- Carries a robot's arm and takes its drive torque from a slip clutch. z = 0 is the outer face of the outer bearing; the arm lies toward +z.
- Bearings: two 15 × 28 × 7, at z = -7 to 0 and -47.5 to -40.5. A spacer between their inner rings and a 1.5 shim at z = -49 to -47.5 back the clutch, so the shaft must stop the outer bearing's inner ring at z = 0.
- Clutch, inward from z = -49: keyed plate 2, lining 1.5, gear 6 with a 15 bore that must turn freely, lining 1.5, keyed plate 2, disc springs 3.2 (14.2 bore), nut M14 × 1, 5 thick.
- Load: slips at 6 N m, with 800 N of spring force.
- Arm link: face at z = 12, bore 14.2, four M3 screws at (±7, ±11).
- A 2.5 mm cable runs through the middle in a silicone tube 8.5 outside.
- The springs must keep pressing as the linings wear.
- Yearly need: 600.

Everything sits on one axis, so this is a turned part, 86 long, in C45 for its thread and keyed flats. It is blackened, which hardly changes the fits.

The bearing seats are 15.005, a light press. Behind them the shaft drops to 14.94, where the gear turns. Two flats, 12 across, run from the thread through the clutch and key both plates, while the gear still rides on the round parts between them. The thread ends half a millimetre inside the outer plate, so the springs can follow the wear.

An 8 mm bore grips the silicone tube. That leaves 2 mm of wall at the flats: 6 N m gives 16 × 6,000 × 12 / (π × (12⁴ - 8⁴)) = 22 MPa, which is low for C45.

At the arm's end a 19 mm shoulder stops the bearing. A 34 mm flange, 6 thick, takes the four M3 threads, and a 14 mm pilot centres the link.

The part in FreeCAD (millimetres):

```python
"""Shoulder shaft."""

import FreeCAD as App
import Part
from FreeCAD import Vector

Z = Vector(0, 0, 1)
SIDES = (1, -1)


def grid(dx, dy, x=0, y=0):
    """The corners of a rectangle, or the two ends of a line."""
    return sorted({(x + i * dx / 2, y + j * dy / 2) for i in SIDES for j in SIDES})


GEAR_W = 6
SPIGOT_H = 2.5
LEAD_IN = 0.5
PRESS = 0.01
HUB_HOLES = grid(14, 22)
HUB_D = 34
HUB_BORE = 14
SHOULDER_HOUSING = (50, 45, 32, 28, 25, 40)
SHOULDER_SEAT = -SHOULDER_HOUSING[1]
SHAFT_D, SHAFT_BORE, SHAFT_FACE, SHAFT_FLANGE, SHAFT_END, SHAFT_FLAT, SHAFT_THREAD = 15, 8, 12, 6, -72, 6, 14
SHIM_T = 1.5
CLUTCH_PLATE_T = 2
LINING_T = 1.5
DISC_SPRING_T = 3.2
CLUTCH_NUT_T = 5
CLUTCH = [SHOULDER_SEAT - SPIGOT_H]
for t in (SHIM_T, CLUTCH_PLATE_T, LINING_T, GEAR_W, LINING_T, CLUTCH_PLATE_T, DISC_SPRING_T, CLUTCH_NUT_T):
    CLUTCH.append(CLUTCH[-1] - t)


def turn_profile(profile):
    """Revolves corners (diameter, z) about the z axis."""
    points = [Vector(d / 2, 0, z) for d, z in profile]
    face = Part.Face(Part.makePolygon(points + points[:1]))
    return face.revolve(Vector(0, 0, 0), Z, 360)


def shaft_end(d, z, inward):
    """Two corners that chamfer a round end, from the face to the flank."""
    return [(d - 2 * LEAD_IN, z), (d, z + inward * LEAD_IN)]


def bore_mouth(d, z, inward):
    return [(d + 2 * LEAD_IN, z), (d, z + inward * LEAD_IN)]


SHAFT_TOP, SHAFT_RELIEF = SHAFT_FACE + 2, SHAFT_THREAD - 1.6
THREAD_END = CLUTCH[6] + LEAD_IN  # inside the outer clutch plate, so that the springs follow the linings' wear
SHAFT_OUTSIDE = [(SHAFT_THREAD - 1.6, SHAFT_END), (SHAFT_THREAD, SHAFT_END + 0.8), (SHAFT_THREAD, THREAD_END), (SHAFT_D - 0.06, THREAD_END + LEAD_IN),
                 (SHAFT_D - 0.06, CLUTCH[1]), (SHAFT_D + PRESS / 2, CLUTCH[0]), (SHAFT_D + PRESS / 2, 0), (19, 0), (19, SHAFT_FACE - SHAFT_FLANGE),
                 *shaft_end(HUB_D, SHAFT_FACE - SHAFT_FLANGE, 1), *shaft_end(HUB_D, SHAFT_FACE, -1)[::-1], (HUB_BORE, SHAFT_FACE), *shaft_end(HUB_BORE, SHAFT_TOP, -1)[::-1]]

part = turn_profile(SHAFT_OUTSIDE + bore_mouth(SHAFT_BORE, SHAFT_TOP, -1) + bore_mouth(SHAFT_BORE, SHAFT_END, 1)[::-1])

relief_base = Vector(0, 0, THREAD_END - 2)
relief = Part.makeCylinder(SHAFT_D, 2, relief_base).cut(Part.makeCylinder(SHAFT_RELIEF / 2, 2, relief_base))
part = part.cut(relief)

for x in (SHAFT_FLAT, -SHAFT_D):
    part = part.cut(Part.makeBox(SHAFT_D - SHAFT_FLAT, 2 * SHAFT_D, CLUTCH[1] + LEAD_IN - SHAFT_END, Vector(x, -SHAFT_D, SHAFT_END)))

for x, y in HUB_HOLES:
    part = part.cut(Part.makeCylinder(3 / 2, SHAFT_FLANGE, Vector(x, y, SHAFT_FACE - SHAFT_FLANGE)))

result = part.removeSplitter()
Part.show(result)
```
